Input shaft of an 80:1 gear in a camera pan unit, greased, 60 a year. Positions run along its axis from the point of mesh.
- Wheel: bought, bronze, throated, 80 teeth, right hand, axial module 0.8, pressure angle 20°, made for a single-start worm of 12 mm pitch diameter at 38 mm centres.
- Two angular contact bearings, 6 x 15 x 5 mm, between 20 and 25 mm on each side. They take thrust both ways.
- It enters its housing endways through a 15 mm bore.
- Belt pulley: 4 mm bore, 11.5 mm long, M3 set screw, from −32.5 to −44 mm.
- Speed 400 rpm, torque up to 0.21 N m. Thrust up to 250 N, with 91 N pushing it off the wheel.

Thread and bearing seats must run true to each other, or backlash varies with each turn. I turn them in one holding from 42CrMo4 bar that is already at 30 HRC, so no later heat moves the thread. The seats are then ground and the flanks polished.

The wheel fixes the thread: lead 2.51 mm, outside diameter 13.6 mm, which passes the 15 mm bore. I make it 18 mm long with bevelled ends.

Between thread and bearings the shank is 8 mm. It forms the shoulders that pass thrust to the inner rings, and it keeps the shaft stiff: 91 N on a 45 mm span bends it about 0.004 mm. The pulley end steps down to 3.99 mm, with a flat 11 mm long for the set screw. There 0.21 N m gives at most 25 MPa of shear, reckoned on the 3.5 mm left across the flat.

The part in FreeCAD (millimetres):

```python
"""Worm. Single start, right hand; the groove crosses +x at z = 0."""

import math
import FreeCAD as App
import Part
from FreeCAD import Vector

EDGE = 0.3
MODULE = 0.8
TEETH = 80
PRESSURE = 20
CENTRES = 38
WORM_LEAD, WHEEL_R = math.pi * MODULE, TEETH * MODULE / 2
WORM_R = CENTRES - WHEEL_R
WORM_TIP_R, WORM_ROOT_R = WORM_R + MODULE, WORM_R - 1.25 * MODULE
WORM_FLANK = math.tan(math.radians(PRESSURE))
WORM_GAP = WORM_LEAD / 2 - 2.5 * MODULE * WORM_FLANK  # width at the root
WORM_HALF, WORM_SHANK_D, WORM_SHOULDER, WORM_STEP, WORM_END = 9, 8, 20, -30, -44
BALL_BORE = 6
BALL_W = 5
BALL_END = WORM_SHOULDER + BALL_W
SHAFT_D, SHAFT_FLAT, FLAT_L = 4, 1.5, 11


def section(*points):
    """A half section in radius and height, to revolve about z."""
    corners = [Vector(r, 0, z) for r, z in points]
    return Part.Face(Part.makePolygon(corners + corners[:1]))


def worm_profile(stock=0.0):
    """Radius and place along the worm from its pulley end, with stock on the ground seats."""
    shaft, journal, shank = SHAFT_D / 2 - 0.005 + stock, BALL_BORE / 2 + stock, WORM_SHANK_D / 2
    return ((shaft - EDGE, WORM_END), (shaft, WORM_END + EDGE), (shaft, WORM_STEP), (journal - EDGE, WORM_STEP), (journal, WORM_STEP + EDGE),
            (journal, -WORM_SHOULDER), (shank, -WORM_SHOULDER), (shank, -WORM_HALF), (WORM_TIP_R - 1, -WORM_HALF), (WORM_TIP_R, 1 - WORM_HALF),
            (WORM_TIP_R, WORM_HALF - 1), (WORM_TIP_R - 1, WORM_HALF), (shank, WORM_HALF), (shank, WORM_SHOULDER), (journal, WORM_SHOULDER),
            (journal, BALL_END - EDGE), (journal - EDGE, BALL_END))


outer = WORM_TIP_R + 0.2
mouth = WORM_GAP / 2 + (outer - WORM_ROOT_R) * WORM_FLANK
path = Part.makeHelix(WORM_LEAD, WORM_LEAD, WORM_R)
groove = section((WORM_ROOT_R, -WORM_GAP / 2), (outer, -mouth), (outer, mouth), (WORM_ROOT_R, WORM_GAP / 2))
turn = Part.Wire(path).makePipeShell([groove.OuterWire], True, True)

half = section((0, BALL_END), (0, WORM_END), *worm_profile()).rotated(Vector(0, 0, 0), Vector(0, 0, 1), 180)
worm = half.revolve(Vector(0, 0, 0), Vector(0, 0, 1), 360)
turns = math.ceil((WORM_HALF + mouth) / WORM_LEAD)
for k in range(-turns, turns):
    worm = worm.cut(turn.translated(Vector(0, 0, k * WORM_LEAD)))
worm = worm.cut(Part.makeBox(SHAFT_D, 2 * SHAFT_D, FLAT_L, Vector(SHAFT_FLAT, -SHAFT_D, WORM_END)))

result = worm
Part.show(result)
```
